- Trim for the left face of a lab robot's head. It forms a rounded swelling that runs up into a dome on the head's cap.
- It is carried by a flat aluminium housing, painted, 108 mm wide and 301.5 mm high. Heights are from the housing's lower edge.
- The cap continues that face from 302 to 319 mm and must lift off upward without the trim.
- The dome begins at 319 mm. Its section there is 90 mm wide, 1 mm high at the sides and 10 mm in the middle. The trim must meet it.
- No screws may enter the housing, as a ram moves just behind the wall.
- Room at 15 to 30 °C; wiped with 70% ethanol.
- The maker can injection mould up to 400 mm.
- 300 a year.

The dome gives the section: 90 mm wide, 1 mm high at the sides and 10 mm in the middle. The trim keeps it over 313.7 mm, which is within the maker's moulding length, so it is injection moulded in ABS.

Solid, it would be 10 mm thick in the middle and would sink as it cools. A hollow 76 mm wide and 7.5 mm deep leaves a wall of about 2.5 mm. Both ends are open.

Along each side a flat land (90 - 76) / 2 = 7 mm wide remains. These two lands are glued to the housing, so nothing reaches the ram. The trim starts 5 mm above the lower edge and ends 0.3 mm below the dome. Its top stands in front of the cap without being fixed to it, so the cap lifts off.

ABS grows more than aluminium: 148 x 67e-6 x 15 = 0.15 mm at each end of the joint over the room's range. The glue must take this.

The part in FreeCAD (millimetres):

```python
"""Shield. y runs up from the trim's lower end, 5 mm above the housing's lower edge; z points out from the housing.

HEAD_TOP and SHIELD_Z are heights in the whole robot, where the housing's lower edge is at 340.
"""

import FreeCAD as App
import Part
from FreeCAD import Vector

BACK = Vector(0, 1, 0)
WALL = 2.5
CROWN_H = 10
HEAD_TOP = 659
SHIELD_HALF, SHIELD_Z = 45, 345


def segment(half, height):
    """The crowned section of the grey trims."""
    crown = Part.Arc(Vector(-half, 0, 1), Vector(0, 0, height), Vector(half, 0, 1)).toShape()
    base = Part.makePolygon([
        Vector(half, 0, 1),
        Vector(half, 0, 0),
        Vector(-half, 0, 0),
        Vector(-half, 0, 1),
    ])
    return Part.Face(Part.Wire([crown] + base.Edges))


def swelling(half, height, length):
    """A trim of that section from y = 0 to length."""
    return segment(half, height).extrude(BACK * length)


def shield_body(inset):
    return swelling(SHIELD_HALF - 2.8 * inset, CROWN_H - inset, HEAD_TOP - SHIELD_Z - 0.3)


shield = shield_body(0).cut(shield_body(WALL))

result = shield
Part.show(result)
```
